This fitting joins a landing leg to a level arm of a spraying drone; distances along the arm are from the aircraft's centre line. The arm is a 50 mm tube with an upright 4 mm pin through it at 256 mm, and the fitting has the space between the body at 217 mm and a folding joint at 275 mm; the 32 mm leg leans outward by 17 degrees, its axis meets the arm's at 243 mm, its end lies 42 mm down that axis, and a level 6 mm pin crosses it at 60 mm. A landing on one corner pushes 416 N up the leg and about 400 N across it in the plane of arm and leg, outdoors and in pesticide mist, and 3,000 fittings are needed a year.

Two tubes cross at an awkward angle in 58 mm of space, which suits a moulding. PA6-GF30 gives stiffness without machining a block.

The arm sleeve is 56 mm long with a wall of about 2.5 mm. The leg socket runs from 42 to 100 mm down, so it holds the leg over 58 mm. The leg's end rests on a conical shoulder by its outer edge, which beds in a little: at the 100 MPa or so that moist PA6-GF30 bears, 416 N needs 4.2 mm², a ring 0.04 mm wide along the 100 mm edge. The cross pin takes only pull, and stands in a round boss that gives its screws flat seats.

Moulded bores need draft, but tubes need parallel seats. Both are therefore reamed, to 50.3 and 32.3 mm. Each socket has a 1.5 mm slit, which an M3 screw in a brass insert draws shut to remove the play. A 4 mm hole in the top takes the arm's upright pin.

CAD program (FreeCAD, mm):

```python
"""Leg mount. Clamped and pinned on the front or rear arm, close to the body; the leg is clamped and pinned in it.

The origin lies where the axes of arm and leg cross. The leg is drawn upright, down along -z, so the arm falls by 17 degrees toward +x, which is outward."""

import math
import FreeCAD as App
import Part
from FreeCAD import Vector

ARM_Z = 620  # arm plane above the floor
PLAY = 0.3  # on the diameter of tube seats; drawn tube strays by 0.15 (EN 754-7)
DRAFT = 0.7  # on moulded walls
SLOPE = math.tan(math.radians(DRAFT))
ARM_D = 50
LEG_D = 32
M3_CLEAR = 3.4
M3_SEAT = 4
CROSS_DRILLED = 6.2
CROSS_FLOAT = 0.2
LEG_PIN = 40
KEY_D = 4
KEY_AT = 19
COLLAR_R = 29
SLIT, LUG_HALF, LUG_R, LUG_OUT = 1.5, 6.5, 4, 2.6  # the last is from the socket's skin to the screw
MOUNT_R, MOUNT_START, MOUNT_END = 27.6, 218, 274
JOINT_Z = (-24, 31)  # the mounts of the left and right arms are ribbed out to a block; this one is not
SKID_Z, FOOT_R, LEG_LEAN = 24, 425, 17
LEG_TOP_R = FOOT_R - (ARM_Z - SKID_Z) * math.tan(math.radians(LEG_LEAN))
LEG_STOP, LEG_SOCKET, LEG_PIN_DOWN = 42, 100, 60  # down the leg from the arm axis
LEG_BOSS_D = 37
ROOT_FOLD = 316
FORK_FLANGE = -41
X, Y, Z = Vector(1, 0, 0), Vector(0, 1, 0), Vector(0, 0, 1)


def prism(points, way):
    return Part.Face(Part.makePolygon(points + points[:1])).extrude(way)


def turned(profile, origin, axis):
    """Revolves (radius, height) points about an axis."""
    points = [origin + axis * z - Y * r for r, z in profile]
    return Part.Face(Part.makePolygon(points + points[:1])).revolve(origin, axis, 360)


def socket_floor(r, inner, stop):
    """The passage, and the cone of the reamer's point on which the tube stops."""
    cone = stop - 1.2
    return [(0, inner), (r - 2 - SLOPE * (cone - inner), inner), (r - 2, cone), (r, stop)]


def socket(tube_d, inner, stop, mouth, origin, axis):
    """A seat for a tube; a narrower passage runs on from the stop to inner."""
    r = (tube_d + PLAY) / 2
    return turned(socket_floor(r, inner, stop) + [(r, mouth - 0.6), (r + 0.6, mouth), (0, mouth)], origin, axis)


def bore(d, length, middle, axis):
    """A seat for a tube that runs through, with a lead-in at each end."""
    r, half = (d + PLAY) / 2, length / 2
    end = [(r, half - 0.5), (r + 0.5, half), (r + 0.5, half + 1), (0, half + 1)]
    return turned([(radius, -z) for radius, z in end[::-1]] + end, middle, axis)


def clamp(middle, axis, r, side):
    """The seat lies in the middle of the screw, with x along the tube and z pointing away from it; side points to the lug."""
    return App.Placement(middle + side * (r + LUG_OUT), App.Rotation(axis, side.cross(axis), side, "ZXY"))


def clamp_lug(seat):
    low, top = -LUG_OUT - 1.7, LUG_R
    lean = math.tan(math.radians(3))
    knee = LUG_R / 2 / (1 - lean)
    half = [(LUG_R - low * lean, low), (LUG_R - knee * lean, knee), (LUG_R / 2, top)]
    outline = half + [(-x, z) for x, z in half[::-1]]
    lug = prism([Vector(x, -10, z) for x, z in outline], Y * 20)
    wide, narrow = LUG_HALF - SLOPE * low, LUG_HALF - SLOPE * top
    sides = [(-wide, low), (wide, low), (narrow, top), (-narrow, top)]
    lug = lug.common(prism([Vector(-10, y, z) for y, z in sides], X * 20))
    return lug.transformed(seat.toMatrix())


def clamp_slit(seat, start, end):
    """The slit's ends are on x; it is this thick at its tip and drafted toward its root."""
    root, tip = LUG_R + 1, -10
    wide = SLIT / 2 + SLOPE * abs(tip - root)
    section = [(-wide, root), (wide, root), (SLIT / 2, tip), (-SLIT / 2, tip)]
    slit = prism([Vector(start, y, z) for y, z in section], X * (end - start))
    return slit.transformed(seat.toMatrix())


def clamp_holes(seat):
    """The seat of a clamp's screw, and that of its insert."""
    across = seat.Rotation.multVec(Y)
    return [Part.makeCylinder(d / 2, LUG_HALF + 0.5, seat.Base, way) for d, way in ((M3_CLEAR, across), (M3_SEAT, across * -1))]


ROOT_KEY_AT = ROOT_FOLD + FORK_FLANGE - KEY_AT
IN_MOUNT = App.Rotation(Y, LEG_LEAN)  # a mount is drawn with its leg upright
ARM_AXIS, ARM_UP = IN_MOUNT.multVec(X), IN_MOUNT.multVec(Z)
LEG_AXIS = Vector(0, 0, -1)
MOUNT_ARM, MOUNT_LENGTH = ARM_AXIS * -LEG_TOP_R, MOUNT_END - MOUNT_START
MOUNT_MIDDLE = MOUNT_ARM + ARM_AXIS * (MOUNT_START + MOUNT_LENGTH / 2)
MOUNT_COLLAR = LEG_BOSS_D / 2 + 1.2
ARM_CLAMP = clamp(MOUNT_MIDDLE, ARM_AXIS, MOUNT_R, Y * -1)
LEG_CLAMP_AT = LEG_SOCKET - 5
LEG_CLAMP = clamp(LEG_AXIS * LEG_CLAMP_AT, LEG_AXIS, MOUNT_COLLAR, Y * -1)


def mount_holes():
    key = Part.makeCylinder(KEY_D / 2, 10.5, MOUNT_ARM + ARM_AXIS * ROOT_KEY_AT + ARM_UP * (JOINT_Z[1] - 10), ARM_UP)
    pin = Part.makeCylinder(CROSS_DRILLED / 2, LEG_PIN + 1.5, Vector(0, -LEG_PIN / 2 - 1, -LEG_PIN_DOWN), Y)
    return [key, pin] + clamp_holes(ARM_CLAMP) + clamp_holes(LEG_CLAMP)


def mount_blank():
    """A leg mount without its bores."""
    r, seat = LEG_BOSS_D / 2, LEG_PIN / 2 - CROSS_FLOAT
    leg = turned([(0, 8), (r, 8), (r, LEG_SOCKET - 12), (MOUNT_COLLAR, LEG_SOCKET - 10), (MOUNT_COLLAR, LEG_SOCKET), (0, LEG_SOCKET)], Vector(0, 0, 0), LEG_AXIS)
    pin_boss = Part.makeCylinder(6, 2 * seat, Vector(0, -seat, -LEG_PIN_DOWN), Y)
    arm = turned([(0, MOUNT_START), (MOUNT_R, MOUNT_START), (MOUNT_R, MOUNT_END - 12), (COLLAR_R, MOUNT_END - 10), (COLLAR_R, MOUNT_END - 1), (COLLAR_R - 1, MOUNT_END), (0, MOUNT_END)], MOUNT_ARM, ARM_AXIS)
    mount = leg.fuse(pin_boss).fuse(arm)
    mount = mount.fuse(clamp_lug(ARM_CLAMP)).fuse(clamp_lug(LEG_CLAMP)).removeSplitter()
    mount = mount.cut(clamp_slit(ARM_CLAMP, -MOUNT_LENGTH, MOUNT_LENGTH))
    return mount.cut(clamp_slit(LEG_CLAMP, LEG_PIN_DOWN + 10 - LEG_CLAMP_AT, LEG_SOCKET + 1 - LEG_CLAMP_AT))


piece = mount_blank()
piece = piece.cut(bore(ARM_D, MOUNT_LENGTH, MOUNT_MIDDLE, ARM_AXIS))
piece = piece.cut(socket(LEG_D, 8, LEG_STOP, LEG_SOCKET, Vector(0, 0, 0), LEG_AXIS))
for hole in mount_holes():
    piece = piece.cut(hole)

result = piece
Part.show(result)
```
